Between the two arms of a pan-tilt camera runs a metal crosspiece with cables inside. It needs a cover that continues the arms' covers.

Datum: pan axis at the turntable's top; x fore and aft, y from arm to arm, z up, mm.

- Crosspiece: top at z 13.5, 45 wide in x; 48 wide from z 10.5 down
- Fixing points: M2 threads in lugs facing fore and aft, at x ±37.55, y ±64, z 4; the lugs' faces lean in 3° toward the top
- Adjoining arm covers: flat at z 16 as far as x ±23, then falling 1 in 2 to x ±40
- Their edges: y ±63.5 as far as x ±23, running out to y ±69 at x ±38
- The tilting cradle sweeps a radius of 138 about an axis 156 above the turntable
- The turntable turns with it, so nothing rubs
- In full view of the audience; flame-retardant
- 4,000 a year

The visible shape follows from the arm covers, so the work lies in wall, fixing and mould. It is a moulding in flame-retardant PC-ABS, an inverted trough open below and at both ends, with a 2.1 mm wall.

Height is tight. The cradle passes at z 18 and the outside must stay at 16, which puts the inside at 13.9, just 0.4 mm over the crosspiece. Screw heads on top would use up most of the remaining gap, so the cover is held from the front and rear, low down.

Each side has two 2.4 mm holes with 4.6 mm counterbores that sink most of each M2 head. Slides in the mould form them.

The inner side walls lean so that the core draws out downward, and the inside corners are rounded to 1 mm. The ends stop 0.1 mm short of the arm covers at the foot, and their draft of 0.6° widens the gap to 0.26 mm at the top. The foot stays 0.5 mm above the turntable.

The part in FreeCAD (millimetres):

```python
"""Bridge cover. The origin is on the pan axis, 73 below the turntable's top, so z here is the brief's z + 73."""

import FreeCAD as App
import Part
from FreeCAD import Vector
from math import atan2, degrees, hypot, radians, tan


def pair_x(*points):
    return [(s * x, y) for x, y in points for s in (-1, 1)]


WALL = 2
INSIDE_R = WALL / 2
CLEAR = {2: 2.4, 2.5: 2.9, 3: 3.4, 4: 4.5, 5: 5.5, 6: 6.6}  # ISO 273 clearance holes
ARM_HALF = 40
ARM_FOOT = 73.5
ARM_IN = 72
ARM_FLAT = 23
BRIDGE_Z = 89
BRIDGE_EDGE_Z = 80.5
BRIDGE_Y = 69
CORNER_R = 9
BRIDGE_SCREWS, BRIDGE_WALL = pair_x((64, 77)), 2.1
X, Y, Z = Vector(1, 0, 0), Vector(0, 1, 0), Vector(0, 0, 1)


def holes(points, d, x0, x1):
    """Holes along x from their mouth x0 to their end x1, d across, at (y, z) points."""
    axis = Vector(x1 - x0, 0, 0)
    return [Part.makeCylinder(d / 2, abs(x1 - x0), Vector(x0, y, z), axis) for y, z in points]


LUG_X = ARM_HALF - BRIDGE_WALL - 0.35
BRIDGE_SLOPE = (BRIDGE_Z - BRIDGE_EDGE_Z) / (ARM_HALF - ARM_FLAT)


def outside(x, y, length, angle, rise, draft):
    """The waste beyond a drafted end face that starts at (x, y) and runs at the angle to x."""
    lean = tan(radians(draft))
    corners = [(lean, -1), (-rise * lean, rise), (10, rise), (10, -1)]
    points = [Vector(0, out, z) for out, z in corners]
    waste = Part.Face(Part.makePolygon(points + points[:1])).extrude(X * length)
    waste.rotate(Vector(), Z, angle)
    waste.translate(Vector(x, y, ARM_FOOT))
    return waste


def bridge_ends(gap, top, draft):
    """The waste beyond the bridge cover's ends, which follow the arm covers' edges, less the gap."""
    rise = top - ARM_FOOT
    edge_x, edge_y = ARM_HALF - WALL, BRIDGE_Y - gap
    flat_y = ARM_IN - CORNER_R + 0.5 - gap
    # the slants run on past the cover's sides
    run, step = 1.5 * (edge_x - ARM_FLAT), 1.5 * (edge_y - flat_y)
    length, angle = hypot(run, step), degrees(atan2(step, run))

    end = [
        outside(-ARM_HALF - 5, edge_y, 2 * (ARM_HALF + 5), 0, rise, draft),
        outside(-ARM_FLAT, flat_y, 2 * ARM_FLAT, 0, rise, draft),
        outside(ARM_FLAT, flat_y, length, angle, rise, draft),
        outside(-ARM_FLAT - run, flat_y + step, length, -angle, rise, draft),
    ]
    # the draft rounds the inward corners between the flat and the slants into cones
    for x, start in ((ARM_FLAT, -90), (-ARM_FLAT, -90 - angle)):
        corner = Part.makeCone(0, rise * tan(radians(draft)), rise, Vector(), Z, angle)
        corner.rotate(Vector(), Z, start)
        corner.translate(Vector(x, flat_y, ARM_FOOT))
        end.append(corner)
    return end + [waste.rotated(Vector(), Z, 180) for waste in end]


def bridge_body(inset):
    half, flat, top = ARM_HALF - 0.3 - inset, ARM_FLAT - 0.25 * inset, BRIDGE_Z - inset
    heel, eave = (half + 0.25, half - 0.2) if inset else (half + 0.05, half - 0.1)  # the inside leans 3 degrees, like the crosspiece's lugs
    side = [(heel, ARM_FOOT - inset), (eave, top - (eave - flat) * BRIDGE_SLOPE), (flat, top)]
    end = BRIDGE_Y + inset
    points = [Vector(x, -end, z) for x, z in side + [(-x, z) for x, z in side[::-1]]]
    body = Part.Face(Part.makePolygon(points + points[:1])).extrude(Y * (2 * end))
    if inset:
        body = body.makeFillet(INSIDE_R, [e for e in body.Edges if e.BoundBox.YLength > end])
    return body


cover = bridge_body(0).cut(bridge_body(BRIDGE_WALL))
cover = cover.cut(bridge_ends(0.1, 95, 0.6))
for side in (-1, 1):
    cover = cover.cut(holes(BRIDGE_SCREWS, CLEAR[2], side * 45, side * 36))
    cover = cover.cut(holes(BRIDGE_SCREWS, 4.6, side * 45, side * (LUG_X + 1)))

result = cover.removeSplitter()
Part.show(result)
```
